- Houses a round, potted speed controller beside a lift motor on a drone's arm, and carries its heat to the air.
- Datum: the mounting plate's face, on the part's axis.
- The controller is 38 mm across and 28.5 mm high, with a 6 mm hole through its middle. It needs 3 mm of room underneath for leads that come up through the plate.
- One M4 bolt on the axis, with a lock nut, clamps two of these parts, one on each face of the plate. The lower one hangs lid down, beside a motor and rotor of its own.
- The plate has a 16 mm hole, 27 mm from the part's axis towards the motor, which reaches under the part's rim.
- The motor's axis is 63 mm away and its bell is 71 mm across. Rotor blades sweep past about 49 mm above the plate.
- Leads enter near the plate: the motor's from the motor's side, and a supply bundle about 9 mm wide from 65° to one side of that.
- Outdoors, in rotor wash. 192 a year.

Heat decides the material. Aluminium 6061 spreads it over the whole shell, and the rotor wash takes it away. The shape is a round cup, so I turn and bore it from bar.

It is 44 mm across with a 1.2 mm wall, which leaves 1.8 mm round the controller and 5.5 mm to the motor bell. The 2.5 mm lid is thicker, because the bolt clamps on it and the controller is bonded against it for the heat path. It doesn't bear an M4's usual 3 N m, though: that pulls with nearly 4 kN, and the lid yields at its hole from about 0.5 kN, which would dish it and tear the bond. So the nut is tightened to only 0.2 N m above its own running torque. That clamps with about 0.25 kN, half the load at which the lid yields, and is still ample for a can and controller of about 80 g. The height of 34 mm puts the controller's underside 3 mm above the plate and stays about 15 mm below the blades.

Three 11 mm holes are drilled through the wall, 7 mm above the plate: one facing the motor and one 65° to either side. Each leaves a 1.5 mm rim at the open end, so the ring stays whole. On the motor's side it bridges the plate's hole for about 10 mm; the rest, over 90% of it, sits on the plate. The lid's edge has a 1.5 mm chamfer.

Without a drain, rain that gets into the can that hangs lid down could stand up to 19 mm deep round the controller, as far as the 11 mm holes. So a 3 mm hole goes through the wall on the side away from the motor, centred 29.5 mm from the plate. Its edge stops 0.5 mm short of the lid's inside, which keeps the drill clear of the bored corner. Keep the hole free of glue when the controller is bonded in.

CAD program (CadQuery, mm):

```python
"""Can. Houses and cools a speed controller."""

import cadquery as cq

CAN_D = 44
CAN_H = 34
CAN_WALL = 1.2
CAN_LID = 2.5
CAN_HOLE_Z = 7
CAN_DRAIN, CAN_DRAIN_Z = 3, 29.5  # its edge stops 0.5 short of the lid's inside


def rod(z, a, d, length):
    return (
        cq.Workplane("YZ", origin=(0, 0, z))
        .circle(d / 2)
        .extrude(length)
        .rotate((0, 0, 0), (0, 0, 1), a)
    )


def turn(*outline):
    """Revolves an outline of (radius, z) about Z."""
    return cq.Workplane("XZ").polyline(outline).close().revolve(360, (0, 0, 0), (0, 1, 0))


CAN_HOLES, CAN_HOLE = (115, 180, 245), 11

r = CAN_D / 2
can = turn(
    (r - CAN_WALL, 0),
    (r, 0),
    (r, CAN_H - 1.5),
    (r - 1.5, CAN_H),
    (2.25, CAN_H),
    (2.25, CAN_H - CAN_LID),
    (r - CAN_WALL, CAN_H - CAN_LID),
)
for a in CAN_HOLES:
    can = can.cut(rod(CAN_HOLE_Z, a, CAN_HOLE, CAN_D))
can = can.cut(rod(CAN_DRAIN_Z, 0, CAN_DRAIN, CAN_D))  # drains the can that hangs lid down

result = can
```
